Needed: 1,200 a year of an end fitting that ties a leaf chain to a steel plate on a forklift truck. Three are used per truck, in two situations.

- Chain end: two link packs, each 4.9 mm thick and 15 mm wide with round ends, centred 5 mm either side of the axis. A 5.95 mm hardened pin passes through both.
- Plates have a 17.5 mm hole. One is 25 mm thick, with two M16 nuts of 14.8 mm under it.
- The other is 15 mm thick. There the fitting floats 8 mm upward, and under the plate sit a 4.8 mm spring pack, a nut, a 3 mm switch flag and a second nut. When the chain goes slack the fitting drops, and must come to rest on the plate.
- Highest pull: 13.7 kN in overload; 10.7 kN at every full lift.
- Dry indoor air, some chain oil.

A pull of 13.7 kN through a 6 mm pin calls for many shear planes. I slot the head twice, so that three fingers hold the pin in fourfold shear: 13,700 N over 4 × 27.8 mm² is 123 MPa. The slots are 5.2 mm wide for the 4.9 mm packs, and their floor lies 8 mm below the pin, which clears the links' 7.5 mm round ends.

The body is turned from tempered 42CrMo4 bar. The head is 24 mm in diameter, so its shoulder cannot pass the 17.5 mm hole and stops the fitting when the chain is slack. Below it an M16 stud reaches 65 mm. The longer stack, float included, takes 60.4 mm, so the last nut is fully engaged. A 13 mm undercut beside the shoulder ends the thread cleanly. It is the smallest section of the stud and carries 103 MPa. The finish is blackened.

The model, in CadQuery:

```python
"""Chain anchor."""

import cadquery as cq

LINK_X = 5
LINK_SLOT = 5.2
ANCHOR_SLOT = (16, 31)
ANCHOR_EYE = 24
ANCHOR_THREAD = (-65, -4)


def anchor_stud(span):
    """Three fingers hold the chain's pin in fourfold shear."""
    bottom, shoulder = span
    top = ANCHOR_SLOT[1]
    profile = [
        (0, bottom),
        (16 / 2 - 1.5, bottom),
        (16 / 2, bottom + 1.5),
        (16 / 2, shoulder),
        (13 / 2, shoulder),
        (13 / 2, 0),
        (24 / 2, 0),
        (24 / 2, top - 1),
        (24 / 2 - 1, top),
        (0, top),
    ]
    stud = cq.Workplane("XZ").polyline(profile).close().revolve(360, (0, 0), (0, 1))
    slots = (
        cq.Workplane("XY")
        .workplane(offset=ANCHOR_SLOT[0])
        .pushPoints([(-LINK_X, 0), (LINK_X, 0)])
        .rect(LINK_SLOT, 30)
        .extrude(ANCHOR_SLOT[1] - ANCHOR_SLOT[0])
    )
    eye = cq.Workplane("YZ").center(0, ANCHOR_EYE).circle(6 / 2).extrude(12, both=True)
    return stud.cut(slots).cut(eye)


result = anchor_stud(ANCHOR_THREAD)
```
